A cane 12.7 mm thick passes through a small ring, and this part holds that ring so that it can turn about an upright axis. The ring's pivot screws have 4 mm shoulders, from 19 to 25 mm above and below the middle. The ring and its other screws sweep a radius of 19.3 mm. The cane must be free to lean 60° from square toward one side and 32° toward the other. Three M3 standoffs carry the part from the front: 21.5 mm above and below the middle, 10 mm toward the 60° side, and at mid-height 28 mm toward it. A push on the cane loads each pivot with 210 N, along the square direction. Three a year.

All the standoffs lie on one side, so a C is enough: two arms joined by a bow, laser-cut from acetal.

Its 40 mm opening clears the swept ring by 0.7 mm and also decides how far the cane leans. At 60° the bow's edge is 20 cos 60° − 4 sin 60° = 6.5 mm from the cane's axis, just over its 6.35 mm radius. A thicker fork would stop it sooner. A thinner one of 6 mm would leave under 1 mm of wall beside the pivots; 8 mm leaves 2 mm.

Both pivot bores are reamed to 4.05 mm in one jig, so that they line up. The bosses run from 19.3 to 24.7 mm, which gives 0.3 mm of play at each end of the shoulder. There 210 N bears with about 10 MPa, and it bends the arm at its standoff hole with about 30 MPa.

The part in build123d (millimetres):

```python
"""Gimbal fork."""

from build123d import *

CLEARANCE = {2: 2.4, 2.5: 2.9, 3: 3.4, 4: 4.5, 6.35: 6.6}
LEAD_IN = 0.3
FORK_T = 8
STANDOFFS = [(10, -21.5), (10, 21.5), (28, 0)]  # from the upright pivot toward the bow of the fork, and height
RING_TOP = 19
FORK_BORE, FORK_END, FORK_BOSS, PIVOT_PLAY = 40, 25, 9, 0.3
PIVOT_BORE = 4.05
DOWN = (Align.CENTER, Align.CENTER, Align.MAX)
Y = Vector(0, 1, 0)


def on(point, way):
    """A place on a face; way points out of the material."""
    return Location(Plane(origin=point, z_dir=way))


def on_top(points, z):
    return [Pos(x, y, z) for x, y in points]


def outline(corners):
    """A polygon through (x, y) or (x, y, corner radius)."""
    with BuildSketch() as shape:
        Polygon(*[corner[:2] for corner in corners], align=None)
        for x, y, *radius in corners:
            if radius:
                fillet(shape.vertices().sort_by_distance((x, y, 0))[0], radius[0])
    return shape.sketch


def both_sides(half):
    return [(x, -y, *r) for x, y, *r in half] + half[::-1]


def holes(places, d, depth):
    with Locations(*places):
        Cylinder(d / 2, depth, align=DOWN, mode=Mode.SUBTRACT)


def seats(places, d, depth):
    """Reamed or bored holes with a lead-in."""
    holes(places, d, depth)
    with Locations(*places):
        Cone(d / 2, d / 2 + LEAD_IN, LEAD_IN, align=DOWN, mode=Mode.SUBTRACT)


FORK_PIVOTS = [on((0, way * (FORK_END - PIVOT_PLAY), FORK_T / 2), way * Y) for way in (-1, 1)]

end, half = FORK_END - PIVOT_PLAY, FORK_BOSS / 2
with BuildPart() as fork:
    with BuildSketch():
        add(outline(both_sides([(-half, end, 1), (half, end, 2), (7, 27.5, 2), (17, 26.5, 10), (33, 8, 14)])))
        Circle(FORK_BORE / 2, mode=Mode.SUBTRACT)
        for way in (-1, 1):  # the bosses that bear on the ring
            add(outline([(-half, way * (RING_TOP + PIVOT_PLAY)), (half + 1, way * (RING_TOP + PIVOT_PLAY)), (half + 1, way * (end - 1.5)), (-half, way * (end - 1.5))]))
    extrude(amount=FORK_T)
    holes(on_top(STANDOFFS, FORK_T), CLEARANCE[3], FORK_T)
    seats(FORK_PIVOTS, PIVOT_BORE, FORK_END - RING_TOP)

result = fork.part
```
